Between the spring and the ball of a jack's overload valve sits a small carrier that passes the force on and keeps the ball central. Distances are from the spring's inner end, positive towards the ball.

- Spring: 11.2 mm outside, 6.8 mm inside, 18 mm long as fitted, pushing with 278 N. A flat screw face closes its far end.
- Ball: 4 mm, centre at 7.8 mm when shut; it moves back 0.5 mm to open.
- Ball seat: its end face is at 3.5 mm, with a funnel narrowing from 11 mm there to 5 mm at 6.5 mm.
- Bore around the spring and carrier: 12.5 mm.
- Oil released through a 2.2 mm throat must get past the carrier to an outlet beside the spring.
- Runs in hydraulic oil; 50,000 a year.

This is a solid round piece with no undercuts, so it is cold headed in one blow from C10C, then tumbled.

The flange matches the spring at 11.2 mm and is 2.5 mm thick, which leaves 1 mm before the seat's face. The ring between flange and bore is 24 mm², over six times the throat's area, so it does not hold up the oil.

A 6.35 mm stem runs 10 mm into the spring and keeps the carrier in line. It ends 8 mm short of the screw face, so the valve can open.

The nose tapers to 4.5 mm to enter the funnel. A 120° cone, 3 mm wide at its mouth, centres the ball without gripping it.

CAD program (CadQuery, mm):

```python
"""Ball carrier."""

from math import radians, sin, sqrt, tan
import cadquery as cq

SMALL_BALL = 4
OVERLOAD_THROAT = 2.2
POINT = tan(radians(31))
SPRING_D = 11.2
SPRING_Z = 20
SPRING_L = 18
SEAT_FLOOR = 47.5


def seated(ball, bore, throat):
    """How far past the end of a drilled bore a ball's centre lies, when it sits on the throat."""
    return (bore - throat) / 2 * POINT - sqrt(ball**2 - throat**2) / 2


OVERLOAD_BALL_Z = SEAT_FLOOR + seated(SMALL_BALL, OVERLOAD_THROAT, OVERLOAD_THROAT)


def half_section(profile):
    """The sketch of a round piece from its (diameter, z) corners."""
    return cq.Workplane("XZ").polyline([(d / 2, z) for d, z in profile]).close()


CARRIER_STEM, CARRIER_L, CARRIER_T = 6.35, 10, 2.5
CARRIER_NEST = OVERLOAD_BALL_Z - SMALL_BALL / 2 / sin(radians(60)) - SPRING_Z - SPRING_L  # the nose holds the ball in a cone of 120 degrees
CARRIER_TIP = CARRIER_NEST + 1.5 * tan(radians(30))
CARRIER = [(0, -CARRIER_L), (CARRIER_STEM - 1, -CARRIER_L), (CARRIER_STEM, 0.5 - CARRIER_L), (CARRIER_STEM, 0), (SPRING_D, 0), (SPRING_D, CARRIER_T), (CARRIER_STEM, CARRIER_T),
           (SMALL_BALL + 0.5, CARRIER_TIP), (3, CARRIER_TIP), (0, CARRIER_NEST)]

carrier = half_section(CARRIER).revolve(360, (0, 0, 0), (0, 1, 0))

result = carrier
```
